Needed: the hub of a spring damper, 20,000 a year. It passes 650 N m from two steel plates to a gearbox shaft and limits the damper's twist.

Heights are from the damper's middle plane.

- Shaft: DIN 5480, 40 x 2.5 x 30 x 14. Room along the shaft: 20 mm each side.
- Plates: seated at +8.7 and -8.7 mm, with bores of 57.8 mm (upper) and 55.8 mm (lower). Outside about 88 mm diameter they slope 1 mm toward the middle. The hub must not go in upside down.
- Twelve rivets in 6 mm holes on a 76 mm circle, one at 0°, with 11.5 mm heads.
- A plastic bush of 94.2 mm bore runs on the hub, from -7.7 to -4.2 mm.
- A 3 mm drive plate at the middle plane has six notches, 102.6 mm across, with flanks at 15° to the centre line of a tooth 3 mm wide at 51 mm radius. They must stop the hub at -16 and +6° from a neutral position with teeth at 4° + 60°n. Between the notches the plate's bore is 95.2 mm across, and its corners there are rounded to 1.7 mm radius.
- Shocks reach 1,300 N m.

A 35 mm long boss and a 94 mm flange in one piece suit a forging, which saves turning most of the bar away. I use 16MnCr5, turned from both ends, with the teeth milled and the spline broached through. The whole hub is case hardened, for the stop teeth need it as much as the spline.

Two lead-in cones leave 31 mm of full spline. Its flanks touch the shaft's over 2.25 mm of height: 650,000 / (18.6 x 14 x 2.25 x 31) = 36 MPa.

The flange is 17.4 mm thick, which sets the plates' distance. Its 94 mm diameter leaves 6 mm of steel outside the rivet holes and 0.1 mm a side in the bush. Beyond 88 mm its faces fall away by 0.7 mm, clear of the sloping plates.

The bosses are 57 and 55 mm across, so the larger cannot enter the lower plate. Rivet heads clear the larger one by 3.75 mm.

Six stop teeth reach 102 mm. They are 6 mm thick against a 3 mm plate, so they still cover its edge if it shifts along the axis. The flat part of their flanks is 1.7 mm high. If a shock of 1,300 N m falls on the six teeth alone, without help from the springs, they bear 1,300,000 / (49.5 x 6 x 3 x 1.7) = 860 MPa. That would dent the steel without its case, which yields at about 600 MPa, but not a case of 58 HRC or more.

The model, in FreeCAD:

```python
"""Hub."""

import FreeCAD as App
import Part
from FreeCAD import Vector
from math import acos, cos, degrees, radians, sin, tan

HUB_L, BOSS_D, HUB_EDGE, HUB_FILLET = 35, 57, 0.5, 1
BACK_BOSS_D = 55  # so the back plate takes the hub one way up only
SPLINE_N, SPLINE_MINOR, SPLINE_MAJOR = 14, 35, 40  # DIN 5480 N 40 x 2.5 x 30 x 14, for the gearbox shaft
SPLINE_SPACE, SPLINE_ANGLE = 5.3, 30  # space width at the minor diameter, with room for quench and coat; pressure angle
MOUTH_D, MOUTH_DEPTH = 42, 2
RIVETS = 12
RIVET_PCD = 76
RIVET_HOLE = 6
FLANGE_D = RIVET_PCD + 3 * RIVET_HOLE  # 1.5 d beyond the rivets' centres; runs in the centring bush
FLANGE_SEAT_D, FLANGE_BEVEL = 88, 0.7  # outside the plates' seats its faces fall away, clear of the dish
STOPS, STOP_AT, STOP_D, STOP_W, STOP_H = 6, 4, 102, 3, 6  # stop teeth, with their width at the tip
STOP_FLANK, STOP_ROOT, STOP_TIP = 15, 2.6, 0.8
SIDE_Z = 7.7
DISH_H = 1
FLANGE_T = 2 * (SIDE_Z + DISH_H)

AXIS = Vector(0, 0, 1)


def polar(r, angle):
    return Vector(r * cos(radians(angle)), r * sin(radians(angle)), 0)


def flank_arc(r, radius):
    """Three points of the arc from the circle of radius r to a tooth's flank; radius < 0 rounds the tip."""
    normal = 90 - STOP_FLANK
    distance = STOP_D / 2 * sin(radians(STOP_FLANK)) + STOP_W / 2 * cos(radians(STOP_FLANK))
    at = normal - degrees(acos((distance + radius) / (r + radius)))
    return [polar(r + radius, at) - polar(radius, a) for a in (at, (at + normal) / 2, normal)]


def stop_tooth():
    """A stop tooth on the x axis, with its foot inside the flange."""
    root, tip = flank_arc(FLANGE_D / 2, STOP_ROOT), flank_arc(STOP_D / 2, -STOP_TIP)
    root2, tip2 = [[Vector(v.x, -v.y, 0) for v in arc] for arc in (root, tip)]
    inward = RIVET_PCD / FLANGE_D
    edges = [
        Part.Arc(*root).toShape(),
        Part.LineSegment(root[2], tip[2]).toShape(),
        Part.Arc(*tip[::-1]).toShape(),
        Part.Arc(tip[0], Vector(STOP_D / 2, 0, 0), tip2[0]).toShape(),
        Part.Arc(*tip2).toShape(),
        Part.LineSegment(tip2[2], root2[2]).toShape(),
        Part.Arc(*root2[::-1]).toShape(),
    ]
    edges += Part.makePolygon([root2[0], root2[0] * inward, root[0] * inward, root[0]]).Edges
    outline = Part.Face(Part.Wire(edges)).extrude(Vector(0, 0, 2 * STOP_H)).translated(Vector(0, 0, -STOP_H))

    # a disc as thick as the teeth, with the fillets up to the flange's rim
    r, z, out = FLANGE_D / 2, STOP_H / 2, STOP_D / 2 + 1
    mid = HUB_FILLET * (1 - cos(radians(45)))
    upper = [Vector(0, r, z + HUB_FILLET), Vector(0, r + mid, z + mid), Vector(0, r + HUB_FILLET, z)]
    lower = [Vector(0, v.y, -v.z) for v in upper]
    edges = [Part.Arc(*upper).toShape()]
    edges += Part.makePolygon([upper[2], Vector(0, out, z), Vector(0, out, -z), lower[2]]).Edges
    edges += [Part.Arc(*lower[::-1]).toShape()]
    edges += Part.makePolygon([lower[0], Vector(0, 0, lower[0].z), Vector(0, 0, upper[0].z), upper[0]]).Edges
    disc = Part.Face(Part.Wire(edges)).revolve(Vector(), AXIS, 360)
    return outline.common(disc)


def spline():
    """The hub's bore, with its involute spaces."""
    base = SPLINE_MINOR / 2 * cos(radians(SPLINE_ANGLE))

    def involute(r):
        return tan(acos(base / r)) - acos(base / r)

    radii = SPLINE_MINOR / 2, (SPLINE_MINOR + SPLINE_MAJOR) / 4, SPLINE_MAJOR / 2
    flank = [degrees(SPLINE_SPACE / SPLINE_MINOR + involute(radii[0]) - involute(r)) for r in radii]
    pitch = 360 / SPLINE_N
    edges = []
    for i in range(SPLINE_N):
        mid = i * pitch
        points = [
            polar(radii[0], mid - flank[0]),
            polar(radii[1], mid - flank[1]),
            polar(radii[2], mid - flank[2]),
            polar(radii[2], mid),
            polar(radii[2], mid + flank[2]),
            polar(radii[1], mid + flank[1]),
            polar(radii[0], mid + flank[0]),
            polar(radii[0], mid + pitch / 2),
            polar(radii[0], mid + pitch - flank[0]),
        ]
        edges += [Part.Arc(*points[j : j + 3]).toShape() for j in (0, 2, 4, 6)]
    return Part.Face(Part.Wire(edges)).extrude(Vector(0, 0, 2 * HUB_L)).translated(Vector(0, 0, -HUB_L))


face, rim = FLANGE_T / 2, FLANGE_T / 2 - FLANGE_BEVEL


def half(d):
    """One side's profile as (r, z), with a boss of diameter d."""
    return [
        (0, HUB_L / 2),
        (d / 2 - HUB_EDGE, HUB_L / 2),
        (d / 2, HUB_L / 2 - HUB_EDGE),
        (d / 2, face),
        (FLANGE_SEAT_D / 2, face),
        (FLANGE_D / 2 - HUB_EDGE, rim),
        (FLANGE_D / 2, rim - HUB_EDGE),
    ]


# drawn on the y axis, so that the rim's seam falls between two stop teeth
profile = [Vector(0, r, z) for r, z in half(BOSS_D)] + [Vector(0, r, -z) for r, z in half(BACK_BOSS_D)[::-1]]
p = Part.Face(Part.makePolygon(profile + profile[:1])).revolve(Vector(), AXIS, 360)
corners = [
    e
    for e in p.Edges
    for d, side in ((BOSS_D, 1), (BACK_BOSS_D, -1))
    if isinstance(e.Curve, Part.Circle)
    and abs(e.Curve.Radius - d / 2) < 0.001
    and abs(e.Curve.Center.z - side * face) < 0.001
]
p = p.makeFillet(HUB_EDGE, corners)

tooth = stop_tooth()
p = p.fuse([tooth.rotated(Vector(), AXIS, STOP_AT + i * 360 / STOPS) for i in range(STOPS)])

p = p.cut(spline())
for side in (1, -1):
    mouth = Part.makeCone(
        MOUTH_D / 2, SPLINE_MINOR / 2, MOUTH_DEPTH, Vector(0, 0, side * HUB_L / 2), Vector(0, 0, -side)
    )
    p = p.cut(mouth)
p = p.cut(
    [
        Part.makeCylinder(RIVET_HOLE / 2, HUB_L, polar(RIVET_PCD / 2, i * 360 / RIVETS) - Vector(0, 0, HUB_L / 2))
        for i in range(RIVETS)
    ]
)

result = p
Part.show(result)
```
